This fixed plate is the far wall of a spring-applied motor brake: a friction disc, lined from 29 to 36 mm across, is pressed on it with 168 N and leaves 1.1 N m of torque in it. Three M3 cap screws on a 42 mm circle, at 120°, pass through it, through spacers 5 mm across and through the brake's magnet. A 21 mm hub turns in the middle, the housing round it is bored 53 mm, and from the friction face to the winding's resin there is 7.2 mm, screw heads included. An insulating strip, which keeps cables off the brake, is to be bonded on top at 19.5 mm above the axis, midway between two screws. Quantity: 1,500 a year.

The job is to stay flat under the disc and hold the screws. A plain mild steel plate does this, laser cut and then ground on both faces, because the lining needs a flat partner.

M3 cap heads are 3 mm high, which leaves 4.2 mm for the plate. I take 2.8 mm and keep 1.4 mm between heads and resin. The screws stand only 4.75 mm outside the lining's middle, but 36.4 mm from each other, and it is between them that the plate bends most. Taken as a straight steel beam on two supports, only 7.5 mm wide as under the flat, with a third of the 168 N spread along it, that span sinks 0.012 mm at 26 MPa, which is flat enough for the lining.

The 24 mm bore clears the hub by 1.5 mm all round and still backs the whole lining. At 51.5 mm across, the plate passes the housing with 0.75 mm a side and has metal outside its 3.4 mm screw holes. The top is cut off flat 19.5 mm above the axis, as a seat for the strip.

The part in CadQuery (millimetres):

```python
"""Brake counter plate."""

import cadquery as cq

CLEARANCE = {2.5: 2.9, 3: 3.4, 4: 4.5}
BRAKE_FLAT = 19.5
BRAKE_R = 21
BRAKE_ANGLES = (30, 150, 270)
PLATE_D, PLATE_BORE, PLATE_T = 51.5, 24, 2.8


def brake_blank(outside, thickness, flat=BRAKE_FLAT):
    """A disc with a flat on top, over which the leads pass."""
    above_flat = (
        cq.Workplane("XY")
        .center(0, flat + outside / 2)
        .rect(outside, outside)
        .extrude(thickness)
    )
    return cq.Workplane("XY").circle(outside / 2).extrude(thickness).cut(above_flat)


plate = (
    brake_blank(PLATE_D, PLATE_T)
    .cut(cq.Workplane("XY").circle(PLATE_BORE / 2).extrude(PLATE_T))
    .cut(
        cq.Workplane("XY")
        .polarArray(BRAKE_R, BRAKE_ANGLES[0], 360, len(BRAKE_ANGLES))
        .circle(CLEARANCE[3] / 2)
        .extrude(PLATE_T)
    )
)

result = plate
```
